The housing at a robot's elbow carries four motors and everything ahead of them. Measure from the elbow axis in the arm's middle plane: x forward, y left, z up.

- Elbow reducer, from the right: flange 221 seats at y -68, pilot 186 x 20, body 176 across behind it, twelve M8 on 204, rear end at y -25.
- Elbow motor, from the left: flange at y 10, pilot 110, four M8 on 145.
- Roll axis: along x at z 210. Three motors from behind, flanges at x 270, each 72 from it at 90°, 210° and 330°; pilot 95, four M6 on 115.
- Their gears, up to 84 across, run in grease from x 289 to 341. The next housing closes that room at x 352.
- A hose bracket stands on top at z 354: four M8, 50 apart along x and 44 along y, centred at x 311.
- A stop plate bolts on from the right at y -102: two M16 at x 139, z ±17.

The lower arm swings at y -105. Peak torque is 3,060 N m. The elbow lifts this part's weight. Splash; make 120 a year.

Two crossed axes need true seats in one piece, and the elbow lifts the weight. So this is a sand casting in A356 with two cores, milled from four sides. An angle head drills what faces backwards: the wrist motors' M6, over the barrel, and the home mark.

It is a barrel for the elbow drive and a gear case above and ahead of it, joined by a bridge. The bridge is pocketed from the right down to a 22 web, which saves weight between the two.

The gear case follows its contents: a middle circle with three lobes. The room's lobes have a radius of 50 and the outside 68, so an 18 wall takes the closing screws. The motors stand on a 14 wall, and their pilots lead straight into the gear room; each comes out backwards with its pinion. The M6 holes are drilled 15 deep, so two of each motor's four break through this wall into the grease. All four screws are set with thread sealant, which keeps the grease in, and are sealed afresh whenever a motor has been out.

In the barrel a 29 wall separates motor and reducer. It stops 6 behind the reducer and holds M8 threads 21 deep, long because aluminium threads are weak. At peak each reducer screw carries 3,060 / 0.102 / 12 = 2.5 kN in shear.

Behind the pilot a raw cast wall would come within 1.2 of the reducer, and a sand core can shift by more. So the 186 bore runs on to y -23, 2 past the reducer's rear end, and clears the reducer's body by 5 all round.

The model, in CadQuery:

```python
"""Elbow housing."""

import math
import cadquery as cq

X, Y, Z = cq.Vector(1, 0, 0), cq.Vector(0, 1, 0), cq.Vector(0, 0, 1)
HERE = cq.Plane.XY()
PITCH = {3: 0.5, 4: 0.7, 5: 0.8, 6: 1.0, 8: 1.25, 10: 1.5, 12: 1.75, 16: 2.0, 20: 2.5}
TAP_DRILL = {3: 2.5, 4: 3.3, 5: 4.2, 6: 5.0, 8: 6.8, 10: 8.5, 12: 10.2, 16: 14.0, 20: 17.5}
COUNTERBORE = {5: 10, 6: 11, 8: 15, 10: 18, 12: 20, 16: 26, 20: 40}
DRILL_POINT, JIG_DRILL_POINT = 140, 118
LEAD_IN = 0.8  # chamfer at the mouth of every seat
PLAY, WIDE_PLAY = 0.04, 0.1  # a spigot stands this much under its bore; the second on the widest seats
STOCK = 3  # machining stock on castings
DRAFT = 1.1


def face(origin, out, along):
    return cq.Plane(origin, along, out)


def offset(plane, distance):
    return cq.Plane(plane.origin + plane.zDir * distance, plane.xDir, plane.zDir)


def back(plane):
    """The opposite face."""
    return cq.Plane(plane.origin, plane.xDir, -plane.zDir)


def polar(radius, angle):
    return radius * math.cos(math.radians(angle)), radius * math.sin(math.radians(angle))


def ring(circle, count):
    """A bolt circle; it straddles the x axis."""
    return [polar(circle / 2, 180 / count + k * 360 / count) for k in range(count)]


def grid(length, width):
    return [(u * length / 2, v * width / 2) for u, v in ((1, 1), (-1, 1), (-1, -1), (1, -1))]


ELBOW_RISE = 210
JOINT_Y = -110  # the output faces of the shoulder and elbow reducers
MEDIUM = {"pilot": 110, "circle": 145, "screw": 8}
SMALL = {"pilot": 95, "circle": 115, "screw": 6}
ELBOW_UNIT = {"flange_d": 221, "seat": 42, "circle": 204, "count": 12, "screw": 8, "pilot": 186, "length": 85}  # size 125N
HOUSING_GAP = 8  # from a reducer's output face to the face of its housing
ELBOW_R, ELBOW_MOTOR_Y, ELBOW_WALL = 121, 10, 29
WRIST_MOTOR_X, CASE_WALL, CASE_FRONT_X = 270, 14, 352
WRIST_MODULE, WRIST_PINION_Z, WRIST_WHEEL_Z = 2, 32, 40
WRIST_CENTRES = WRIST_MODULE * (WRIST_PINION_Z + WRIST_WHEEL_Z) / 2
WRIST_MOTOR_ANGLES = {"roll": 90, "twist": 210, "bend": 330}  # seen from the front; all their screws lie above the elbow's hub
CASE_R, CASE_LOBE_R, ROOM_R, ROOM_LOBE_R, CASE_PAD_W, CASE_PAD_Z = 132, 68, 88, 50, 80, ELBOW_RISE + 144
BRIDGE = [(20, -112, 0), (CASE_FRONT_X - 8, 10, 60), (CASE_FRONT_X - 8, 120, 0), (WRIST_MOTOR_X + 2, 120, 0), (WRIST_MOTOR_X + 2, 78, 0), (20, 78, 0)]
BRIDGE_Y, BRIDGE_POCKET, BRIDGE_WEB_Y = -96, [(126, -48, 6), (318, 26, 10), (318, 56, 10), (126, 56, 8)], -14
ELBOW_AT = face((0, JOINT_Y, 0), -Y, X)
ELBOW_MOTOR_AT = face((0, ELBOW_MOTOR_Y, 0), -Y, X)
CASE_AT = face((CASE_FRONT_X, 0, ELBOW_RISE), X, Y)
WRIST_MOTORS_AT = {
    name: face(CASE_AT.toWorldCoords((*polar(WRIST_CENTRES, a), WRIST_MOTOR_X - CASE_FRONT_X)), X, -Y if name == "twist" else -Z)
    for name, a in WRIST_MOTOR_ANGLES.items()
}

# Round machined faces: plane, diameter. Oblong ones: plane, length, width.
# Seats: plane, then (diameter, depth, lead-in) from the mouth down.
# Holes: plane, spots, size, depth, kind (tapped, tapped through, reamed, blind), depth of the counterbore.
ELBOW_SIDE = (offset(ELBOW_AT, -HOUSING_GAP), 2 * ELBOW_R + 4)
# The pilot's bore runs on past the reducer's rear end, as a raw cast wall would stand too close to it
ELBOW_SEAT = (ELBOW_SIDE[0], [
    (ELBOW_UNIT["flange_d"] + 2, ELBOW_UNIT["seat"] - HOUSING_GAP, LEAD_IN),
    (ELBOW_UNIT["pilot"] + WIDE_PLAY, ELBOW_UNIT["length"] - HOUSING_GAP + 2, LEAD_IN),
])
ELBOW_UNIT_HOLES = (offset(ELBOW_AT, -ELBOW_UNIT["seat"]), ring(ELBOW_UNIT["circle"], ELBOW_UNIT["count"]), ELBOW_UNIT["screw"], 21, "tapped")
ELBOW_PAD = (back(ELBOW_MOTOR_AT), 2 * ELBOW_R + 4)
ELBOW_PILOT = (ELBOW_PAD[0], [(MEDIUM["pilot"] + PLAY, ELBOW_WALL + 1, LEAD_IN)])
ELBOW_MOTOR_HOLES = (ELBOW_PAD[0], ring(MEDIUM["circle"], 4), MEDIUM["screw"], 21, "tapped")
ELBOW_NIPPLE = (ELBOW_PAD[0], [(-80, 0), (80, 0)], 8, ELBOW_WALL, "tapped through")
ELBOW_STOP_R = 147
ELBOW_STOP_HOLES = (ELBOW_SIDE[0], [polar(ELBOW_STOP_R - 7, a) for a in (-7, 7)], 16, 34, "tapped")
ELBOW_STOP_PAD = (face(ELBOW_SIDE[0].origin + X * 132, -Y, Z), 70, 48)
# A drilled dot. Two face each other across each joint when it stands at zero; the encoder gives the angle within that motor turn.
ELBOW_MARK = (face((-ELBOW_R, JOINT_Y + 16, 0), -X, Y), [(0, 0)], 4, 2.5, "blind")
CASE_FRONT = (CASE_AT, 2 * (CASE_PAD_Z - ELBOW_RISE + 12))
CASE_PILOTS = [(offset(at, CASE_WALL), [(SMALL["pilot"] + PLAY, CASE_WALL + 7, 0)]) for at in WRIST_MOTORS_AT.values()]
CASE_MOTOR_PADS = [(back(at), 2 * CASE_LOBE_R + 6) for at in WRIST_MOTORS_AT.values()]  # cut from inside, through the pilots
CASE_MOTOR_HOLES = [(back(at), ring(SMALL["circle"], 4), SMALL["screw"], 12, "tapped") for at in WRIST_MOTORS_AT.values()]  # two of each four open into the grease: thread sealant
CASE_SPOTS = [polar(WRIST_CENTRES + 59, a) for a in WRIST_MOTOR_ANGLES.values()] + [polar(CASE_R - 12, a + 60 + off) for a in WRIST_MOTOR_ANGLES.values() for off in (-22, 22)]
CASE_HOLES = (CASE_AT, CASE_SPOTS, 8, 20, "tapped")
CASE_DOWELS = (CASE_AT, [polar(CASE_R - 16, a) for a in (30, 150)], 8, 12, "reamed")
CASE_PAD = (face(((WRIST_MOTOR_X + CASE_FRONT_X) / 2, 0, CASE_PAD_Z), Z, Y), CASE_PAD_W + 10, CASE_FRONT_X - WRIST_MOTOR_X + 20)
CASE_PORTS = [(face((CASE_PAD[0].origin.x, side * CASE_R, ELBOW_RISE), Y * side, X), [(0, 0)], 8, 36, "tapped through", 10) for side in (1, -1)]
CASE_PAD_HOLES = (CASE_PAD[0], grid(44, 50), 8, 16, "tapped")


def outline(points, at=HERE):
    """A polygon; a third number rounds that corner."""
    sketch = cq.Workplane(at)
    corners = [cq.Vector(p[0], p[1]) for p in points]
    for k, corner in enumerate(corners):
        radius = points[k][2] if len(points[k]) > 2 else 0
        go = sketch.lineTo if k else sketch.moveTo
        if radius:
            before = (corners[k - 1] - corner).normalized()
            after = (corners[(k + 1) % len(corners)] - corner).normalized()
            half = before.getAngle(after) / 2
            start = corner + before * (radius / math.tan(half))
            middle = corner + (before + after).normalized() * (radius / math.sin(half) - radius)
            end = corner + after * (radius / math.tan(half))
            sketch = go(start.x, start.y).threePointArc((middle.x, middle.y), (end.x, end.y))
        else:
            sketch = go(corner.x, corner.y)
    return sketch.close()


def inset(points, by):
    """An anticlockwise outline of (x, y, corner radius), drawn in all round."""
    inner = []
    for a, b, c in zip(points[-1:] + points[:-1], points, points[1:] + points[:1]):
        before, after = [cq.Vector(p[1] - q[1], q[0] - p[0]).normalized() for p, q in ((a, b), (b, c))]
        move = (before + after) * (by / (1 + before.dot(after)))
        inner.append((b[0] + move.x, b[1] + move.y, b[2] - by if b[2] else 0))
    return inner


def round_about(circles, at=HERE):
    """The taut outline round circles (x, y, radius), listed anticlockwise."""
    normals = [
        math.degrees(math.atan2(b[1] - a[1], b[0] - a[0]) - math.acos((a[2] - b[2]) / math.dist(a[:2], b[:2])))
        for a, b in zip(circles, circles[1:] + circles[:1])
    ]

    def on(c, angle):
        u, v = polar(c[2], angle)
        return c[0] + u, c[1] + v

    sketch = cq.Workplane(at)
    for k, c in enumerate(circles):
        start, end = normals[k - 1], normals[k]
        go = sketch.lineTo if k else sketch.moveTo
        sketch = go(*on(c, start)).threePointArc(on(c, start + (end - start) % 360 / 2), on(c, end))
    return sketch.close()


def spin(points, at=HERE):
    """Revolves an outline of (radius, height) about the plane's z."""
    return outline(points, cq.Plane(at.origin, at.xDir, -at.yDir)).revolve(360, (0, 0, 0), (0, 1, 0))


def drafted(points, start, end, draft=DRAFT):
    """A cast body that narrows from y = start to y = end."""
    narrow = inset(points, abs(end - start) * math.tan(math.radians(draft)))
    wires = [outline(p, face((0, y, 0), -Y, X)).val() for p, y in ((points, start), (narrow, end))]
    return cq.Workplane(obj=cq.Solid.makeLoft(wires, True))


def roof(low, high, at, reach=400):
    """Trims a body to low..high along the plane's x, with draft away from the parting, which is the plane's y = 0."""
    lean = reach * math.tan(math.radians(DRAFT))
    points = [(low, 0), (low + lean, -reach), (high - lean, -reach), (high, 0), (high - lean, reach), (low + lean, reach)]
    return outline(points, at).extrude(2 * reach, both=True)


def machine_face(at, length, width=None):
    sketch = cq.Workplane(at)
    sketch = sketch.rect(length, width) if width else sketch.circle(length / 2)
    return sketch.extrude(4 * STOCK)


def bore(at, steps):
    points, top = [(0, 0)], 0
    for d, depth, lead in steps:
        if lead:
            points.append((d / 2 + lead, -top))
        points += [(d / 2, -top - lead), (d / 2, -depth)]
        top = depth
    return spin(points + [(0, -top)], at)


def drill(at, spots, size, depth, kind, sunk=0):
    """Threads stand at their major diameter."""
    mouth = size / 2
    if sunk:
        points = [(0, STOCK), (COUNTERBORE[size] / 2, STOCK), (COUNTERBORE[size] / 2, -sunk), (mouth, -sunk)]
    else:
        points = [(0, 0), (mouth, 0)]
    if kind == "tapped":
        # To the end of the drill's full diameter: three pitches past a blind thread
        r, end = TAP_DRILL[size] / 2, depth + 3 * PITCH[size]
        points += [(mouth, -depth), (r, -depth), (r, -end), (0, -end - r / math.tan(math.radians(DRILL_POINT / 2)))]
    elif kind == "tapped through":
        points += [(mouth, -depth - STOCK), (0, -depth - STOCK)]
    else:
        end, point = (depth + 1, DRILL_POINT) if kind == "reamed" else (depth, JIG_DRILL_POINT)
        points += [(mouth, -end), (0, -end - mouth / math.tan(math.radians(point / 2)))]
    cutter = spin(points).val()
    return cq.Workplane(at).pushPoints(spots).eachpoint(lambda place: cutter.moved(place), True)


def unit_room(unit, at, floor):
    """The cast pocket for a cycloidal reducer, with stock on its seat and pilot."""
    mouth = STOCK - HOUSING_GAP
    return spin([
        (0, mouth),
        (unit["flange_d"] / 2 - 2, mouth),
        (unit["flange_d"] / 2 - 3.5, STOCK - unit["seat"], 3),
        (unit["pilot"] / 2 - 2.2, STOCK - unit["seat"]),
        (unit["pilot"] / 2 - 4, -floor, 4),
        (0, -floor),
    ], at)


def trefoil(middle, lobe, at):
    """The section of the gear room: a lobe for each motor round a middle circle."""
    return round_about([c for a in WRIST_MOTOR_ANGLES.values() for c in ((*polar(WRIST_CENTRES, a), lobe), (0.0, 0.0, middle))], at)


def elbow_outside():
    side, pad = JOINT_Y + HOUSING_GAP - STOCK, ELBOW_MOTOR_Y + STOCK
    front, length = offset(CASE_AT, 10), CASE_FRONT_X - WRIST_MOTOR_X + 20
    case = (
        trefoil(CASE_R, CASE_LOBE_R, front)
        .extrude(-length)
        .union(cq.Workplane(front).center(0, CASE_PAD_Z - ELBOW_RISE - 10).rect(CASE_PAD_W, 60).extrude(-length))
        .intersect(roof(WRIST_MOTOR_X - 5.5, CASE_FRONT_X + 5.5, face((0, 0, ELBOW_RISE), Z, X)))
        .intersect(roof(0, CASE_PAD_Z + 5, face((CASE_FRONT_X, 0, 0), -X, Z)))
    )
    hub = spin([(0, side), (ELBOW_R - 1, side), (ELBOW_R + 2, 0), (ELBOW_R - 6, pad), (0, pad)], face((0, 0, 0), Y, -X))
    stop_at, stop_length, stop_width = ELBOW_STOP_PAD
    stop_boss = [(stop_at.origin.x + u, v, 12) for u, v in grid(stop_width - 6, stop_length - 6)]
    return (
        drafted(BRIDGE, 0, ELBOW_MOTOR_Y - 2)
        .union(drafted(BRIDGE, 0, BRIDGE_Y))
        .cut(drafted(BRIDGE_POCKET, BRIDGE_Y, BRIDGE_WEB_Y, 2))
        .union(hub)
        .union(drafted(stop_boss, 0, side))
        .union(case)
    )


def elbow_gear_room(beyond=10):
    return (
        trefoil(ROOM_R, ROOM_LOBE_R, offset(CASE_AT, beyond))
        .extrude(-(CASE_FRONT_X + beyond - WRIST_MOTOR_X - CASE_WALL))
        .faces("<X")
        .edges()
        .fillet(1.5)
    )


def elbow_unit_room():
    """A lobe thins the metal under the boss of the stop."""
    floor = ELBOW_MOTOR_Y - ELBOW_WALL - JOINT_Y
    lobe = [(ELBOW_UNIT["circle"] / 2 + u, v, 14) for u, v in grid(60, 52)]
    return (
        outline(lobe, offset(ELBOW_AT, -floor))
        .extrude(16)
        .faces("|Y")
        .edges()
        .fillet(3)
        .union(unit_room(ELBOW_UNIT, ELBOW_AT, floor))
    )


housing = elbow_outside().cut(elbow_gear_room()).cut(elbow_unit_room())
for machined in (ELBOW_SIDE, ELBOW_PAD, ELBOW_STOP_PAD, CASE_FRONT, CASE_PAD, *CASE_MOTOR_PADS):
    housing = housing.cut(machine_face(*machined))
for seat in (ELBOW_SEAT, ELBOW_PILOT, *CASE_PILOTS):
    housing = housing.cut(bore(*seat))
for holes in (ELBOW_UNIT_HOLES, ELBOW_MOTOR_HOLES, ELBOW_NIPPLE, CASE_HOLES, CASE_DOWELS, CASE_PAD_HOLES, *CASE_MOTOR_HOLES, *CASE_PORTS, ELBOW_STOP_HOLES, ELBOW_MARK):
    housing = housing.cut(drill(*holes))

result = housing
```
